Each hydraulic cylinder of a clamshell grab swings on a pin at its upper end. The grab works under water, in grit.

Measured from the middle, along the pin: two steel head plates, 12 mm thick, have their inner faces at ±58 mm and 25 mm bores. The cylinder's eye lies between them with two bronze bushes, 25 mm bore, from 27 to 57 mm on either side. Between the bushes there is a room for grease. On one plate's outer face, at +70 mm, lies a 6 mm keeper plate whose edge stands 7.5 mm from the pin's axis; it must hold the pin endways and against turning.

The cylinder pushes with up to 27.5 kN and swings a few degrees per bite. Greasing is from the keeper's side, with an M8 × 1 nipple. Make 24 a year.

Load first: each bush passes on 13.7 kN, 22 mm from the middle of its plate. That is 302 N m, or about 200 MPa in a 25 mm pin and 250 at its grease hole, with 30 MPa in shear. Hardened C45 carries this and resists grit. The pin is ground to 24.95 mm, which leaves 0.05 mm play.

It is 154 mm long, from 2 mm outside one plate to 12 mm outside the other, where the keeper is. There a slot 6.4 mm wide leaves a flat 7.3 mm from the axis. The keeper's edge drops in with 0.2 mm play and stops both sliding and turning. The slot lies outside the loaded length, apart from 0.2 mm.

Grease enters at that end. A 7 mm bore runs to 4 mm short of the middle, where a 4 mm cross hole, 8 mm off centre, opens into the room between the bushes. Both 1 mm end chamfers help the pin through the bores.

CAD program (OpenSCAD, mm):

```openscad
// Ear pin.

$fn = 96;
eps = 0.01;

RUN = 0.05;
HEAD_Y = 58;
HEAD_T = 12;
HEAD_OUT = HEAD_Y + HEAD_T;
PIN_D = 25;
KEEPER_T = 6;
KEEPER_BITE = 5;
PIN_PROUD = 12;
PIN_LENGTH = 2 * HEAD_OUT + PIN_PROUD + 2;
PIN_START = -HEAD_OUT - 2;
PIN_END = PIN_START + PIN_LENGTH;
PIN_CHAMFER = 1;
GREASE_BORE = 7;
GREASE_END = 4;
GREASE_HOLE = 4;
GREASE_Z = 8;
NIPPLE_D = 8;
NIPPLE_DEPTH = 9;
KEEPER_PLAY = 0.2;

radius = PIN_D / 2;

module turned(d, length, start, chamfer) {
    r = d / 2;
    end = start + length;
    rotate_extrude()
        polygon([
            [0, start],
            [r - chamfer, start],
            [r, start + chamfer],
            [r, end - chamfer],
            [r - chamfer, end],
            [0, end]
        ]);
}

// A hole going down from the origin.
module bored(d, depth) {
    translate([0, 0, -depth])
        cylinder(d = d, h = depth + eps);
}

module keeper_slot() {
    translate([radius - KEEPER_BITE - KEEPER_PLAY, -30, HEAD_OUT - KEEPER_PLAY])
        cube([20, 60, KEEPER_T + 2 * KEEPER_PLAY]);
}

difference() {
    turned(PIN_D - RUN, PIN_LENGTH, PIN_START, PIN_CHAMFER);
    keeper_slot();
    translate([0, 0, PIN_END]) {
        bored(NIPPLE_D, NIPPLE_DEPTH);
        bored(GREASE_BORE, PIN_END - GREASE_END);
    }
    translate([radius, 0, GREASE_Z])
        rotate([0, 90, 0])
            bored(GREASE_HOLE, radius);
}
```
